Lift links are hinged to the upright heel plate of a pallet truck's fork frame. Pairs of ribs carry the hinge pins; design the rib. The datum is the lower pin's centre.

- Two 20 mm pins, the second 300 above the first. Each pin's pressed land, 11 long, must not turn in the rib.
- Heel plate: its face is 34 behind both pins. Its top edge is at 340, where a cap plate lies over the rib. At the foot, the end of the fork's top plate carries the face on, flush, to 10 below the lower pin.
- The hinge's bush pack ends 6.5 from the rib's mid-plane.
- A 40 mm cross tube swings past in front. Its centre stays 48.5 from the lower pin and moves from 22° above horizontal to 22° below.
- A push rod's 20 mm pin, with a 25 mm head, swings past below. Its centre stays 42 from the lower pin and moves from 44° below horizontal, in front, to 88° below. Its head runs level with the inner rib's face, and its end reaches 3 into the outer rib's thickness.
- Load: 16 kN forward at the lower pin, away from the heel plate; about 1 kN at the upper.
- Indoors. 800 a year.

The cross tube decides how far the rib may come forward. At both ends of its swing the tube's surface is 25 mm ahead of the pin, so the rib stops at 24 and clears it by 1. That still leaves 14 mm of steel in front of the hole. Below, the rib ends 24 under the pin and its front corner is rounded by 23, which clears the push rod's pin and its head by 5; a square corner would be hit.

Thickness comes from the bush pack: 12 mm leaves 0.5 of running room and holds the whole 11 mm land. The lower pin's 16 kN then bears at 16,000 / (20 × 12) = 67 MPa. Tearing out forward, it shears 2 × 14 × 12 mm² at 48 MPa. S355 plate is ample for both.

The rib is a flat laser-cut profile with reamed holes. It runs up to the cap in one piece, which fixes the 300 mm between the pins and stiffens the heel plate. Between the pins, where no load enters, it is cut back from 58 to 30 deep, with 30 mm radii.

The part in build123d (millimetres):

```python
"""Heel rib. x is forward and z is up; the lower pin's centre lies at x = -38, z = 90, not at the origin."""

from build123d import *

HEEL_X = -80
HEEL_T = 8
HEEL_TOP = 430
HEEL_FRONT = HEEL_X + HEEL_T
ROCKER_PIN = (-38, 90)
LINK_RISE = 300
LINK_T = 12
RIB_FRONT = -14
PIN_D = 20
CUT = Mode.SUBTRACT


def contour(corners, mode=Mode.ADD):
    """Adds a polygon to the open sketch; a third number rounds that corner."""
    area = sum(a[0] * b[1] - b[0] * a[1] for a, b in zip(corners, corners[1:] + corners[:1]))
    with BuildSketch(mode=Mode.PRIVATE) as flat:
        Polygon(*[c[:2] for c in corners[:: 1 if area > 0 else -1]], align=None)
        for c in corners:
            if len(c) > 2:
                fillet(flat.vertices().sort_by_distance((c[0], c[1], 0))[0], c[2])
    add(flat.sketch, mode=mode)


def holes(d, points):
    with Locations(*points):
        Circle(d / 2, mode=CUT)


x, z = ROCKER_PIN
with BuildPart() as rib:
    with BuildSketch(Plane.XZ):
        waist = HEEL_FRONT + 30
        contour([(HEEL_FRONT, z - 10), (x - 14, z - 24, 10), (RIB_FRONT, z - 24, 23), (RIB_FRONT, z + 40, 30), (waist, z + 100, 30), (waist, z + LINK_RISE - 100, 30), (RIB_FRONT, z + LINK_RISE - 40, 30), (RIB_FRONT, HEEL_TOP), (HEEL_FRONT, HEEL_TOP)])
        holes(PIN_D, [(x, z), (x, z + LINK_RISE)])
    extrude(amount=LINK_T / 2, both=True)

result = rib.part
```
